The battery of our scaffold lift slides into a sheet-metal bay behind a 2 mm door. Two hand screws, M6 with 12 mm studs, keep that door shut, and they need something to bite into.

Take the underside of the bay's roof and the front screw as datum. Both screw axes lie 6 mm below the roof, and the second is 141 mm behind the first. The part sits directly behind the closed door and is joined to the roof. The battery's lid passes 13 mm below the roof and mustn't touch. Along the door there is room for 60 mm in front of the first screw and 70 mm behind the second. If the lift is jolted, the battery pushes on the door with about 200 N. The bay is damp and dusty, and the screws are undone daily. 100 a year.

Sheet is too thin to hold a screw that is turned every day, so I use a solid bar. A 12 x 12 mm section of 6061-T6 puts the screw axis, 6 mm below the roof, exactly on its centre line. It also leaves 1 mm over the battery's lid.

The stud has 10 mm left after the door's thickness, and about 9 mm of it engages in the bar. Two threads share 200 N, so strength is no issue. Wear is: a steel stud that is turned daily in grit and damp grinds a bare aluminium thread away, however long it is, and then the door no longer holds the battery. So both holes are drilled 6.3 mm, tapped for M6 wire thread inserts, and given stainless inserts 9 mm long, set just under the face at the door and with their tangs removed. The bar keeps over 2 mm of wall around them.

The bar is 215 mm long. Its two holes go straight through, 37 and 178 mm from the front end, so grit is pushed out instead of packing in a blind hole. It is sawn to length and drilled in a jig that sets the 141 mm spacing. A folded strip with inserted nuts would have steel threads too, but M6 nuts of that kind need holes of about 9 mm. With the screw axis 6 mm below the roof, these would start 1.5 mm below it, in the strip's fold.

The model, in OpenSCAD:

```openscad
// Latch bar.
//
// It lies along z, from the middle of its front end at z = 0 to the rear. The door is on the -x side and the roof on the -y side, 6 mm from the axis.
// The front screw is at z = 37. KNOB_YS and LATCH_BAR_YS are places along the lift, counted toward the rear; only their differences matter here.

$fn = 96;

KNOB_YS = [-223, -82];
LATCH_BAR = 12;
LATCH_BAR_YS = [-260, -45];
eps = 0.01;

length = LATCH_BAR_YS[1] - LATCH_BAR_YS[0];

difference() {
    translate([-LATCH_BAR / 2, -LATCH_BAR / 2, 0])
        cube([LATCH_BAR, LATCH_BAR, length]);

    // then tapped for M6 wire thread inserts, 9 long
    for (y = KNOB_YS)
        translate([0, 0, y - LATCH_BAR_YS[0]])
            rotate([0, 90, 0])
                cylinder(d = 6.3, h = LATCH_BAR + 2 * eps, center = true);
}
```
